Upper suspension link, robot's rear wheels, two a year. It keeps the wheel upright while the lower arm swings.

Two 3 mm steel pins lie fore and aft, level with each other and 43 mm apart. Measured forward from the axle line, the chassis lug covers 10.3 to 16.3 mm on the inner pin, and the hub's lug covers -3 to +3 mm on the outer one. The link goes behind both lugs. Each pin is tight in its lug and leaves 6.3 mm behind it before the clip's own play.

The link swings about 19 degrees each way. About 22 mm out from the inner pin it passes behind a damper, whose nearest face is 8.8 mm ahead of the axle line. A landing with side load puts 80 N along the link. One shape should fit left and right. Dust gets everywhere, and nobody will oil it.

Behind their lugs, the two eyes cannot be in one line: with 0.3 mm gaps their middles lie at +7 and -6.3 mm. The link is therefore a bar with a slanting middle. The slant also takes it past the damper, with about 4 mm to spare.

PA12 runs dry on steel pins, and printing gives the cranked shape without a tool. The bar is 6 mm square at its ends and 5.4 mm wide across the slant, with 1 mm chamfers. The load's line leaves the bar's centre by up to 2.5 mm, so 80 N gives 80 x 2.5 / 25 + 80 / 30 = 11 MPa, which is low for this nylon.

The eyes are 7 mm in diameter and 6 mm wide. Printed holes are too rough for a hinge, so they are reamed to 3.1 mm, with a lead-in at both ends. The section is the same above and below, so the link turns over to serve the other side.

The part in build123d (millimetres):

```python
"""Camber link."""

from build123d import *

ADD, CUT = Mode.ADD, Mode.SUBTRACT
RUN = 0.1  # play of a pin in a reamed eye
LEAD_IN = 0.4
PIN_D, EYE_R, GAP = 3, 3.5, 0.3
LINK_IN, LINK_OUT, LINK_W = (24, 74), (67, 74), 6
LINK_IN_Y, LINK_OUT_Y = 7, -LINK_W - GAP  # middles of its eyes


def rod(d, start, end, mode=ADD, end_d=None):
    """A cylinder, or a cone, from one point to another."""
    run = Vector(end) - Vector(start)
    with Locations(Plane(start, z_dir=run)):
        if end_d is None:
            Cylinder(d / 2, run.length, align=(Align.CENTER, Align.CENTER, Align.MIN), mode=mode)
        else:
            Cone(d / 2, end_d / 2, run.length, align=(Align.CENTER, Align.CENTER, Align.MIN), mode=mode)


def bore(d, mouth, end, lead_in=LEAD_IN):
    """A hole with a chamfer or countersink at its mouth."""
    rod(d, mouth, end, CUT)
    rod(d + 2 * lead_in, mouth, Vector(mouth) + (Vector(end) - Vector(mouth)).normalized() * lead_in, CUT, d)


def eye(d, x, z, y0, y1):
    """A hole along y with a lead-in at both ends."""
    bore(d, (x, y0, z), (x, (y0 + y1) / 2, z), 0.3)
    bore(d, (x, y1, z), (x, (y0 + y1) / 2, z), 0.3)


LINK_L = LINK_OUT[0] - LINK_IN[0]
LINK_EYES = [(0, LINK_IN_Y), (LINK_L, LINK_OUT_Y)]

with BuildPart() as link:
    path = [(0, LINK_IN_Y), (8, LINK_IN_Y), (LINK_L - 7, LINK_OUT_Y), (LINK_L, LINK_OUT_Y)]
    with BuildSketch():
        Polygon(*[(x, y - LINK_W / 2) for x, y in path], *[(x, y + LINK_W / 2) for x, y in reversed(path)], align=None)
    extrude(amount=LINK_W / 2, both=True)
    chamfer(link.edges().filter_by(Plane.XY).filter_by(lambda e: 1 < e.center().X < LINK_L - 1), 1)
    for x, y in LINK_EYES:
        rod(2 * EYE_R, (x, y - LINK_W / 2, 0), (x, y + LINK_W / 2, 0))
        eye(PIN_D + RUN, x, 0, y - LINK_W / 2, y + LINK_W / 2)

result = link.part
```
